So that wheel speed can be sensed later with a standard optical fork, each drive of a robot car carries a disc on the inboard end of its shaft. The shaft is 5.4 mm with flats 3.7 mm apart, and runs 4.3 mm from a shoulder to its end. Measured from that shoulder and the axis, the deck's top lies 11.5 mm below, with an opening 20 mm long beneath the shaft that reaches from 0.9 mm outboard to 6.1 mm inboard; screw ends above the rear discs limit the radius to 15 mm. The wheel is 66 mm across, and one count should be no more than 12 mm of travel. Apart from its own weight the disc has no load. Make 80,000 a year.

A 66 mm wheel rolls 207 mm a turn, so 20 slots give 10.4 mm a count. Slots and lands are both 9° wide, for an even signal, and run from 8 to 11.7 mm radius, so the narrowest opening is about 1.3 mm.

Black ABS blocks the light at 2 mm thickness and moulds with slots, hub and bore all in one direction. The disc is 26 mm across, which closes the slots with a 1.3 mm rim. It dips 1.5 mm below the deck's top, where its chord of 12 mm clears the 20 mm opening.

A hub 9 mm across and 3.2 mm long sets the disc square and stops on the shoulder. Its socket clears the shaft by 0.05 mm and grips by two small ribs on each flat, 0.1 mm tight in all, so scatter in the moulding does not make it too tight to push on. The mouth has a 0.3 mm lead-in.

The model, in FreeCAD:

```python
"""Encoder disc. The shaft's axis is z, +z points outboard, and the hub's end at z = 3.2 meets the shaft's shoulder."""

import math
import FreeCAD as App
import Part
from FreeCAD import Vector

SHAFT_D = 5.4
SHAFT_FLATS = 3.7
SOCKET_PLAY, RIB_D, CRUSH = 0.05, 0.8, 0.05  # the socket clears the shaft and grips by ribs on its flats
DISC_D = 26
DISC_T = 2
DISC_SLOTS = 20
DISC_SLOT_R = (8, 11.7)
DISC_HUB = (9, 3.2)

ORIGIN = Vector(0, 0, 0)
X_AXIS = Vector(1, 0, 0)
Z_AXIS = Vector(0, 0, 1)


def polar(radius, degrees):
    return Vector(radius * math.cos(math.radians(degrees)), radius * math.sin(math.radians(degrees)), 0)


def double_d(diameter, flats):
    r, y = diameter / 2, flats / 2
    x = math.sqrt(r**2 - y**2)
    return Part.Face(Part.Wire([
        Part.Arc(Vector(x, -y, 0), Vector(r, 0, 0), Vector(x, y, 0)).toShape(),
        Part.LineSegment(Vector(x, y, 0), Vector(-x, y, 0)).toShape(),
        Part.Arc(Vector(-x, y, 0), Vector(-r, 0, 0), Vector(-x, -y, 0)).toShape(),
        Part.LineSegment(Vector(-x, -y, 0), Vector(x, -y, 0)).toShape(),
    ]))


def shaft_socket(height):
    """For the TT shaft, 5.4 by 3.7, with two crush ribs on each flat."""
    socket = double_d(SHAFT_D + SOCKET_PLAY, SHAFT_FLATS + SOCKET_PLAY).extrude(Vector(0, 0, height))
    x, y = SHAFT_D / 4, (SHAFT_FLATS + RIB_D - 2 * CRUSH) / 2
    ribs = [Part.makeCylinder(RIB_D / 2, height, Vector(i * x, j * y, 0)) for i in (-1, 1) for j in (-1, 1)]
    return socket.cut(ribs)


def socket_mouth(depth):
    """A lead-in at 45 degrees, from z = 0 up."""
    height = depth + 2 * CRUSH
    r, y = SHAFT_D / 2 + depth, SHAFT_FLATS / 2 + depth
    cone = Part.makeCone(r, r - height, height)
    cone.rotate(ORIGIN, Z_AXIS, 90)  # keeps the seam out of the round sides
    x = -r - 1
    profile = Part.makePolygon([
        Vector(x, -y, 0),
        Vector(x, y, 0),
        Vector(x, y - height, height),
        Vector(x, height - y, height),
        Vector(x, -y, 0),
    ])
    wedge = Part.Face(profile).extrude(Vector(-2 * x, 0, 0))
    return cone.common(wedge)


def make_disc():
    quarter = 90 / DISC_SLOTS
    disc = Part.makeCylinder(DISC_D / 2, DISC_T)
    corners = [polar(DISC_SLOT_R[k], a) for k, a in ((0, -quarter), (1, -quarter), (1, quarter), (0, quarter))]
    slot = Part.Face(Part.makePolygon(corners + corners[:1])).extrude(Vector(0, 0, DISC_T))
    disc = disc.cut([slot.rotated(ORIGIN, Z_AXIS, i * 360 / DISC_SLOTS) for i in range(DISC_SLOTS)])
    disc = disc.fuse(Part.makeCylinder(DISC_HUB[0] / 2, DISC_HUB[1])).removeSplitter()
    disc = disc.cut(shaft_socket(DISC_HUB[1]))
    mouth = socket_mouth(0.3)
    mouth.rotate(ORIGIN, X_AXIS, 180)
    mouth.translate(Vector(0, 0, DISC_HUB[1]))
    return disc.cut(mouth)


result = make_disc()
Part.show(result)
```
